A pair of angular-contact bearings, 22 mm outside, holds the upper end of a vertical ball screw. Their outer rings stand 0.3 mm proud of the bearing block and have to be clamped down. All else is measured from the screw's axis and the rings' upper face.

The rings' lands run from 17.5 to 22 mm in diameter. The inner rings, up to 12.5 mm, turn, and so does a 10.4 mm spacer that passes upward. Locknuts begin 8 mm above the rings, and nothing fixed may reach them. The block's face ends 21 mm to each side and 17 mm forward, and has M3 threads ±15 mm sideways and ±11 mm fore and aft. When the head presses down at full motor force, the screw pushes up with 670 N. The yearly need is 150.

A flat plate is enough: 4 mm mild steel, laser cut to 42 x 34 mm, flush with the block at the sides and front, and zinc plated.

The 18 mm hole leaves 2 mm of plate on the outer ring all round, and stays well clear of the turning inner ring and spacer. Because the rings stand 0.3 mm proud, the screws press the plate onto them and not onto the block.

Thickness is limited from above. With 3 mm screw heads the plate reaches 7 mm, 1 mm below the locknuts.

It is also strong enough, provided that its screws are tightened only lightly. Cut through the hole, 34 - 18 = 16 mm of width remains. Half the load, 335 N, acts there on a lever of about 8.6 mm, or 2,880 N mm. Over a modulus of 16 x 4² / 6 = 43 mm³ that is 67 MPa, against a yield of 235 MPa. The screws can load it far more, because the 0.3 mm gap leaves the plate without support under them. At a usual 1 N m each M3 screw pulls with about 1 / (0.2 x 0.003) = 1,670 N. Two on each side make 3,340 N, or about 670 MPa, and would bend the plate for good. Tighten them to 0.25 N m, with thread lock. They then pull with about 420 N each, or 1,680 N in all against the load of 670 N, and stress the plate to about 170 MPa. The 3.6 mm holes let the plate settle over its threads.

CAD program (CadQuery, mm):

```python
"""Bearing cap."""

import cadquery as cq

CAP_T = 4
CAP_SCREW = (15, 11)

cap = (
    cq.Workplane("XY")
    .rect(42, 34)
    .extrude(CAP_T)
    .edges("|Z")
    .fillet(3)
    .cut(cq.Workplane("XY").circle(18 / 2).extrude(CAP_T))
    .cut(
        cq.Workplane("XY")
        .rarray(2 * CAP_SCREW[0], 2 * CAP_SCREW[1], 2, 2)
        .circle(3.6 / 2)
        .extrude(CAP_T)
    )
)

result = cap
```
